Staff push a 28 kg hospital cart by this part, and two people may lift the cart with it. Allow 100 N forwards and 280 N upwards at the grip. We need 300 a year.

It stands on two steel studs, 262 mm apart across the cart, on a level surface that is our datum. Each stud is 11.9 mm in diameter and 18 mm high, with two opposite flats centred 9 mm up. The flats face 55 degrees away from the cart's fore-and-aft direction. The part must be locked to the studs before it goes on the cart.

A display lies between the studs, and its rear edge is 4 mm ahead of their centre line. The user looks down on it from behind. The cabinet ends 56 mm behind that line, and nothing should project past it. Stay below 90 mm, and shade the lamp as little as possible. Gloved hands and disinfectant are normal.

The grip has to clear a display in front and stay inside the cabinet's end behind, so it cranks backwards between its feet. With a section that changes all along, that shape suits a casting. I choose A356 from a gravity die, painted, with 2 degrees of draft on the feet.

At the middle the grip lies 16 to 38 mm behind the studs and is 13 mm thick. Its underside is 40 mm up, which leaves room for a gloved hand, and its highest point is 55 mm up.

Lifting gives 280 x 262 / 4 = 18.3 N m at mid-span. The full, rounded 22 x 13 mm section there has a modulus of about 516 mm³, so the stress is 36 MPa.

The feet are faced and bored 12 mm, 19 mm deep, so they bottom on the surface and not on the studs. Two opposed M5 threads in each foot, 9 mm up, bring set screws square onto the flats.

The part in CadQuery (millimetres):

```python
"""Handle."""

import math
import cadquery as cq

HANDLE_SPAN = 262
FOOT_D = 23
FOOT_H = 33.5
DIE_DRAFT = 2
HANDLE_ROWS = [(0, 16, 38, 40, 53, 4, 46), (40, 16, 40, 40, 53, 4, 46), (70, 15, 44, 41, 54, 4, 47), (94, 9, 48, 41, 55, 4, 48),
               (107, 3, 37, 40, 53, 3.4, 45), (119, -8, 21, 32, 49, 2.7, 38), (131, -12.5, 13, 25, 44, 2.2, 33), (144, -12.5, 12.5, 25, 43, 2, 33)]
HANDLE_END = 12
GRUB_Z, GRUB_ANGLE = 9, 55
STUD_D = 12
STUD_H = 18


def handle_section(x, y0, y1, z0, z1, n, mid, slope):
    """The outline across X: y0 to y1 wide at height mid, z0 to z1 high; n is 2 for an ellipse, more for a fuller one."""
    y, half, edges = (y0 + y1) / 2, (y1 - y0) / 2, []
    for high in (z1 - mid, z0 - mid):
        lean = min(slope * abs(high), 0.6 * half)
        turns = [k * math.pi / 400 for k in range(401)]
        rise = [abs(math.sin(t)) ** (2 / n) if 0 < k < 400 else 0 for k, t in enumerate(turns)]
        fine = [cq.Vector(x, y + (half - lean * r) * math.copysign(abs(math.cos(t)) ** (2 / n), math.cos(t)), mid + high * r) for t, r in zip(turns, rise)]
        run = [0]
        for a, b in zip(fine, fine[1:]):
            run.append(run[-1] + (b - a).Length)
        points = [fine[0]]
        for k in range(1, 12):
            s = run[-1] * k / 12
            i = sum(r <= s for r in run) - 1
            points.append(fine[i] + (fine[i + 1] - fine[i]) * ((s - run[i]) / (run[i + 1] - run[i])))
        points.append(fine[-1])
        ways = [cq.Vector(0, -lean, way * high).normalized() * (run[-1] / 12) for way in (1, -1)]
        edges.append(cq.Edge.makeSpline(points, tangents=ways, parameters=list(range(13)), scale=False))
    return cq.Wire.assembleEdges(edges)


def handle_rows(count=85):
    """The rows from end to end, closed by domes, at even steps on curves that never overshoot."""
    x, y0, y1, z0, z1, n, mid = HANDLE_ROWS[-1]
    y = (y0 + y1) / 2
    dome = [(x - HANDLE_END * (1 - 0.92 * math.sqrt(1 - f * f) - 0.08 * (1 - f)), y + (y0 - y) * f, y + (y1 - y) * f, mid + (z0 - mid) * f, mid + (z1 - mid) * f, n, mid) for f in (0.98, 0.93, 0.87, 0.8, 0.7, 0.6, 0.5, 0.4, 0.3, 0.2, 0.12)]
    half = HANDLE_ROWS[:-1] + dome
    rows = [(-r[0], *r[1:]) for r in half[:0:-1]] + half
    steps = [math.hypot(b[0] - a[0], max(abs(v - u) for u, v in zip(a[1:5], b[1:5]))) for a, b in zip(rows, rows[1:])]
    rates = [[(v - u) / h for u, v in zip(a, b)] for a, b, h in zip(rows, rows[1:], steps)]
    slopes = [rates[0], *([2 * p * q / (p + q) if p * q > 0 else 0 for p, q in zip(a, b)] for a, b in zip(rates, rates[1:])), rates[-1]]
    out = []
    for i in range(count):
        s, k = i * sum(steps) / (count - 1), 0
        while k < len(steps) - 1 and s > steps[k]:
            s, k = s - steps[k], k + 1
        t, h = s / steps[k], steps[k]
        out.append([(1 + 2 * t) * (1 - t) ** 2 * a + t * (1 - t) ** 2 * h * p + t * t * (3 - 2 * t) * b + t * t * (t - 1) * h * q for a, b, p, q in zip(rows[k], rows[k + 1], slopes[k], slopes[k + 1])])
    return out


def handle_casting():
    """The grip and its two feet."""
    slope = math.tan(math.radians(DIE_DRAFT))
    grip = cq.Solid.makeLoft([handle_section(*row, 2 * slope) for row in handle_rows()])
    foot = cq.Solid.makeCone(FOOT_D / 2 - slope * FOOT_H / 2, FOOT_D / 2 + slope * FOOT_H / 2, FOOT_H, pnt=cq.Vector(HANDLE_SPAN / 2, 0, 0))
    return (
        cq.Workplane(obj=grip)
        .union(cq.Workplane(obj=foot))
        .intersect(cq.Workplane().box(HANDLE_SPAN, HANDLE_SPAN, HANDLE_SPAN, centered=(False, True, True)))
        .mirror("YZ", union=True)
    )


GRUB_WAYS = [((i * HANDLE_SPAN / 2, 0, GRUB_Z), (i * s * math.sin(math.radians(GRUB_ANGLE)), s * math.cos(math.radians(GRUB_ANGLE)), 0)) for i in (-1, 1) for s in (-1, 1)]

stud_hole = (
    cq.Workplane("XZ")
    .polyline([(0, 0), (STUD_D / 2 + 0.5, 0), (STUD_D / 2, 0.5), (STUD_D / 2, STUD_H + 1), (0, STUD_H + 1)])
    .close()
    .revolve(360, (0, 0, 0), (0, 1, 0))
)

result = handle_casting()
for i in (-1, 1):
    result = result.cut(stud_hole.translate((i * HANDLE_SPAN / 2, 0, 0)))
for p, way in GRUB_WAYS:
    result = result.cut(cq.Workplane(cq.Plane(origin=p, normal=way)).circle(5 / 2).extrude(FOOT_D))
```
